- Carries a lidar that lies on its side, and spreads its heat (the unit uses 16 W).
- Datum: the lidar's axis on its mounting face; y up, in mm.
- Lidar: a flat foot of 36 radius, with four M3 threads, 8 deep, on a 56 circle at 45 degrees. They are reached from behind.
- Below stands a plastic pedestal with a pocket 21 wide, 6.85 deep from front to back, and open from y −46 down to −81. A cheek behind the plate rises to y −36.
- Two M4 screws come through that cheek from behind, at y −52 and −70.
- A low roof may push the lidar's upper edge, at y 42, to the rear with 150 N.
- Outdoors, with jets of water.
- Twelve a year.

A disc for the lidar and a tongue for the pocket make one flat piece, so I laser-cut it from 6.35 mm 6061, which fills the pocket with 0.5 mm left for bedding. Aluminium carries the lidar's heat outward; the disc, 86 mm across, extends 7 mm past the foot all round. Black anodising helps it radiate and resists the weather.

The tongue is the weak place. The push acts 78 mm above the top of the cheek: 150 × 78 = 11.7 N m. At the upper screw hole the 20 mm tongue has 16 mm left, a section of 107 mm³, so the stress stays below 110 MPa. That is under half the yield strength.

The tongue's two holes are tapped M4, since no nut could be reached in the pocket. The lidar's four are 3.4 mm clearance holes.

The model, in CadQuery:

```python
"""Backplate. Carries the lidar and spreads its heat. The origin is the lidar's axis."""

import cadquery as cq

THICK = 6.35
CLEAR = {2: 2.4, 2.5: 2.9, 3: 3.4, 4: 4.5, 5: 5.5, 6: 6.6}
LIDAR_Z = 96
LIDAR_PCD = 56
BACKPLATE_R, TONGUE_W, TONGUE_Z = 43, 20, 15
TONGUE_HOLES = [(0, -LIDAR_Z + z) for z in (26, 44)]

tongue = (
    cq.Workplane("XY")
    .center(0, -(LIDAR_Z - TONGUE_Z) / 2)
    .rect(TONGUE_W, LIDAR_Z - TONGUE_Z)
    .extrude(THICK)
)
lidar_holes = (
    cq.Workplane("XY")
    .polarArray(LIDAR_PCD / 2, 45, 360, 4)
    .circle(CLEAR[3] / 2)
    .extrude(THICK)
)
tongue_holes = cq.Workplane("XY").pushPoints(TONGUE_HOLES).circle(4 / 2).extrude(THICK)

result = (
    cq.Workplane("XY")
    .circle(BACKPLATE_R)
    .extrude(THICK)
    .union(tongue)
    .cut(lidar_holes)
    .cut(tongue_holes)
)
```
